Wanted: a cover that turns with a prosthetic thumb's upright and hides its knuckle. Heights run along the swing axis from the palm platform's face; "out" is from that axis toward the thumb.

The upright has a foot of 17 mm diameter from 1 to 3.5 high, then a 13 mm hub up to 11, with an M3 thread at height 7. The thread faces the plate's side, turned 15° toward the back, and its button-head screw sits on a 7 x 0.5 mm washer. The thumb's pivot is 30 high and 21.5 out. Its housing is 16.4 mm wide, with back edges rounded by 3.5 mm, and turns within a 19.7 mm radius. The thumb's base, 9.2 mm wide, fills heights 30 to 40 and reaches 4.5 mm behind the axis. The thumb is fitted from the out side, after the cover. Two 0.6 mm motor leads leave sideways at about height 19.

The palm's window has an 11 mm radius round the axis; the pocket inside it has 11.4 mm and goes 10° beyond the swing, for the plate and its screw. The chassis begins at 41.2. A perforated plate, 16.6 x 18.8 x 0.8 mm, goes on the other side, with its screw 27.6 high and 5.2 out. It works under a thin glove; 25 a year.

The cover must fit between a moving housing and a palm window, with little room for a wall. It carries no grip load, so PA12 is enough, and powder printing makes its hollow shape without a mould.

The round back has a 10.2 mm radius, which leaves 0.8 mm in the window. The wall is 1.5 mm at the sides of the back, so the inside is 17.4 mm wide and clears the housing by 0.5 mm each side. The wall thins to 1.2 mm behind the plate, and to about 1.1 mm at the cheeks' edges. Round the hub the bore closes in to 13.2 mm. That centres the cover and gives a solid seat for its screw, whose head sinks below the surface.

Two cheeks reach about 32 mm out over the housing. The out side stays open, so the thumb can be put in afterwards. At the top, a 4 mm thick end closes in on the thumb's base with 0.3 mm of clearance.

The plate lies in a flat recess 0.3 mm deep and stands 0.5 mm proud, which leaves its face 0.3 mm in the window. Its back edge, 11.1 mm from the axis, and its screw's head turn further in, where the wider pocket clears them. A small boss behind it takes the screw. It is only 1.9 mm long, from the recess's floor to 8 mm from the middle, because the housing's rounded back edge passes there at 7.5 mm as the thumb bends. That leaves about 0.5 mm; a boss of 2.4 mm would rub. An 8 x 4 mm hole in the opposite side passes the leads.

The model, in FreeCAD:

```python
"""Thumb shroud. x runs along the swing axis, with the palm platform's face at x = 16; out is -z, and the plate lies on +y."""

import math
import FreeCAD as App
import Part
from FreeCAD import Vector

THUMB_X = 46
THUMB_OUT = 21.5
BASE_SCREW_X = -THUMB_OUT
BASE_W = 9.2
BASE_DEEP = 10
TAIL_BACK = BASE_SCREW_X - 4.5
HOOD_SWEEP = 20.1
PLATFORM_X = 8
PLATFORM_T = 8
PALM_X = PLATFORM_X + PLATFORM_T
FIBRE = (8, 11.5, 1)
CARRIER_X = PALM_X + FIBRE[2]
FOOT_T = 2.5
HUB_D = 13
HUB_END = 27
SHROUD_R, SHROUD_WALL, SHROUD_END, SHROUD_EDGE = 10.2, 1.5, THUMB_X + BASE_DEEP + 0.4, 4
SHROUD = [(CARRIER_X, -9.9, 9.9, -12, 9.9, (2, 2.2), 0), (21, -SHROUD_R, SHROUD_R, -23, SHROUD_R, (2, 3), 0), (27, -SHROUD_R, SHROUD_R, -35, SHROUD_R, (2, 4.5), 0), (38, -SHROUD_R, SHROUD_R, -46, SHROUD_R, (2, 5), 0),
          (SHROUD_END + 1, -SHROUD_R, SHROUD_R, -46, SHROUD_R, (2, 5), 0)]
SHROUD_SIDE = [(16, -9), (22, -19.5, 12), (30, -26, 15), (39.5, -35, 7), (47, -26.5, 8), (51.5, -23.6, 3), (SHROUD_END, -23.6, 2)]  # its cheeks reach over the housing
SHROUD_SCREW_X, SHROUD_SCREW_ANGLE, SHROUD_SEAT = 23, 15, 8
PATCH = [(48.8, 3, 3), (41, 3, 3), (32.3, -3.4, 3), (31, -8, 3), (34, -15.8, 3.5), (44.6, -15.8, 3), (47.8, -11.4, 3), (46.6, -4)]
PATCH_EYE = (43.6, -5.2)
PATCH_SEAT = SHROUD_R - 0.3


def spline(points, first, last):
    """A smooth cubic curve through points at parameters 0, 1, 2 and so on, with first and last as its exact end derivatives."""
    end = len(points) - 1
    poles = [points[0], points[0] + first * (1 / 3), *points[1:-1], points[-1] - last * (1 / 3), points[-1]]
    for _ in range(40):  # each sweep brings the curve closer to the points
        for k in range(1, end):
            a = 1 / 4 if k == 1 else 1 / 6
            b = 1 / 4 if k == end - 1 else 1 / 6
            poles[k + 1] = (points[k] - poles[k] * a - poles[k + 2] * b) * (1 / (1 - a - b))
    curve = Part.BSplineCurve()
    curve.buildFromPolesMultsKnots(poles, [4] + [1] * (end - 1) + [4], [float(k) for k in range(end + 1)], False, 3)
    return curve.toShape()


def section(x, y0, y1, z0, z1, n, mid):
    """The outline across X at x: y0 to y1 wide at height mid, z0 to z1 high. n: 2 an ellipse, 3 full, 6 nearly square; (above, below)."""
    y, half, edges = (y0 + y1) / 2, (y1 - y0) / 2, []
    for high, power, way in ((z1 - mid, n[0], 1), (z0 - mid, n[1], -1)):
        fine = []
        for k in range(401):
            t = k * math.pi / 400
            rise = abs(math.sin(t)) ** (2 / power) if 0 < k < 400 else 0
            across = math.copysign(abs(math.cos(t)) ** (2 / power), math.cos(t))
            fine.append(Vector(x, y + way * half * across, mid + high * rise))
        run = [0.0]
        for a, b in zip(fine, fine[1:]):
            run.append(run[-1] + (b - a).Length)
        points, i = [fine[0]], 0
        for k in range(1, 12):
            s = run[-1] * k / 12
            while run[i + 1] <= s:
                i += 1
            points.append(fine[i] + (fine[i + 1] - fine[i]) * ((s - run[i]) / (run[i + 1] - run[i])))
        points.append(fine[-1])
        pull = way * run[-1] / 12
        edges.append(spline(points, Vector(0, 0, pull), Vector(0, 0, -pull)))
    return Part.Wire(edges)


def eased(flat, steps, count):
    """Rows of numbers at even steps, on curves that pass through the given ones and never overshoot them: a loft through uneven sections bulges."""
    rates = [[(v - u) / h for u, v in zip(a, b)] for a, b, h in zip(flat, flat[1:], steps)]
    slopes = [rates[0], *([2 * p * q / (p + q) if p * q > 0 else 0 for p, q in zip(a, b)] for a, b in zip(rates, rates[1:])), rates[-1]]
    out = []
    for i in range(count):
        s, k = i * sum(steps) / (count - 1), 0
        while k < len(steps) - 1 and s > steps[k]:
            s, k = s - steps[k], k + 1
        t, h = s / steps[k], steps[k]
        out.append([(1 + 2 * t) * (1 - t) ** 2 * a + t * (1 - t) ** 2 * h * p + t * t * (3 - 2 * t) * b + t * t * (t - 1) * h * q for a, b, p, q in zip(flat[k], flat[k + 1], slopes[k], slopes[k + 1])])
    return out


def even(rows, count):
    flat = [(*r[:5], *r[5], r[6]) for r in rows]
    steps = [math.hypot(b[0] - a[0], max(abs(v - u) for u, v in zip(a[1:5], b[1:5]))) for a, b in zip(flat, flat[1:])]
    return [(*r[:5], (r[5], r[6]), r[7]) for r in eased(flat, steps, count)]


def body(rows, count=20):
    """A smooth solid along X through rows (x, y0, y1, z0, z1, n, mid). count: the number of sections."""
    return Part.makeLoft([section(*r) for r in even(rows, count)], True, False, False, 8)


def polar(r, angle):
    return r * math.cos(math.radians(angle)), r * math.sin(math.radians(angle))


def outline(corners):
    """A flat shape through corners (x, y), or (x, y, radius) where one is rounded."""
    spots = [Vector(c[0], c[1], 0) for c in corners]
    bends = []
    for k, (corner, p) in enumerate(zip(corners, spots)):
        if len(corner) < 3:
            bends.append([p])
            continue
        radius = corner[2]
        u = (spots[k - 1] - p).normalize()
        v = (spots[(k + 1) % len(spots)] - p).normalize()
        half = u.getAngle(v) / 2
        reach = radius / math.tan(half)
        inward = (u + v).normalize()
        bends.append([p + u * reach, p + inward * (radius / math.sin(half) - radius), p + v * reach])
    edges = []
    for k, bend in enumerate(bends):
        edges.append(Part.LineSegment(bends[k - 1][-1], bend[0]).toShape())
        if len(bend) == 3:
            edges.append(Part.Arc(*bend).toShape())
    return Part.Face(Part.Wire(edges))


def oblong(x0, x1, y0, y1, *radius):
    return outline([(x0, y0, *radius), (x1, y0, *radius), (x1, y1, *radius), (x0, y1, *radius)])


def side(y=0):
    """The plane of a side view, x and z; it faces -y."""
    return App.Placement(Vector(0, y, 0), App.Rotation(Vector(1, 0, 0), 90))


def radial(x, angle, r):
    """A place at r from the x axis, turned from +y toward +z, with its z pointing outward."""
    return App.Placement(Vector(x, *polar(r, angle)), App.Rotation(Vector(1, 0, 0), angle - 90))


def prism(face, low, high, at=App.Placement()):
    """A flat shape extruded from low to high along the z of the place at."""
    solid = face.translated(Vector(0, 0, low)).extrude(Vector(0, 0, high - low))
    return solid.transformed(at.toMatrix())


inner, front = SHROUD_R - SHROUD_WALL, SHROUD_END - SHROUD_EDGE
shroud = body(SHROUD)
shroud = shroud.common(prism(outline([*SHROUD_SIDE, (SHROUD_END, 12), (SHROUD_SIDE[0][0], 12)]), -12, 12, side()))
shroud = shroud.common(prism(oblong(0, SHROUD_END, -SHROUD_R - 0.3, SHROUD_R + 0.3, SHROUD_EDGE + 1), -40, 40))
shroud = shroud.fuse(prism(outline(PATCH), 0, 4, side(PATCH_SEAT))).removeSplitter()  # the perforated plate's seat
shroud = shroud.cut(prism(outline(PATCH), -2, 0, side(PATCH_SEAT)))
bore = outline([(0, 0), (0, inner), (CARRIER_X + FOOT_T, inner), (CARRIER_X + FOOT_T, HUB_D / 2 + 0.1), (HUB_END + 0.5, HUB_D / 2 + 0.1), (HUB_END + 2, inner - 0.05), (front, inner - 0.05), (front, 0)])
shroud = shroud.cut(bore.revolve(Vector(0, 0, 0), Vector(1, 0, 0), 360))

# room for the housing's sweep, the base and the leads
room = Part.makeCylinder(HOOD_SWEEP, 2 * inner, Vector(THUMB_X, -inner, -THUMB_OUT), Vector(0, 1, 0))
room = room.fuse(Part.makeBox(60 - HUB_END - 2, 2 * inner, THUMB_OUT, Vector(HUB_END + 2, -inner, -THUMB_OUT)))
room = room.cut(Part.makeBox(70 - front, 2 * inner, 60, Vector(front, -inner, -50))).removeSplitter()
shroud = shroud.cut(room)
shroud = shroud.cut(prism(oblong(front, 70, -50, -TAIL_BACK - THUMB_OUT + 0.3), -BASE_W / 2 - 0.3, BASE_W / 2 + 0.3, side()))  # the cheeks close in on the base

eye = Vector(PATCH_EYE[0], PATCH_SEAT, PATCH_EYE[1])
shroud = shroud.fuse(Part.makeCylinder(1.5, 1.9, eye, Vector(0, -1, 0))).removeSplitter()  # a boss for the plate's screw, short enough to clear the housing's back edge
shroud = shroud.cut(Part.makeCylinder(0.65, 3, eye, Vector(0, -1, 0)))

outward = Vector(0, *polar(1, SHROUD_SCREW_ANGLE))
shroud = shroud.cut(Part.makeCylinder(1.7, 6, Vector(SHROUD_SCREW_X, *polar(SHROUD_R + 1 - 6, SHROUD_SCREW_ANGLE)), outward))
shroud = shroud.cut(Part.makeCylinder(3.6, 6, Vector(SHROUD_SCREW_X, *polar(SHROUD_SEAT, SHROUD_SCREW_ANGLE)), outward))
shroud = shroud.cut(prism(oblong(-4, 4, -2, 2, 1.5), 0, 6, radial(35, 165, 6)))  # the motor's leads

result = shroud.removeSplitter()
Part.show(result)
```
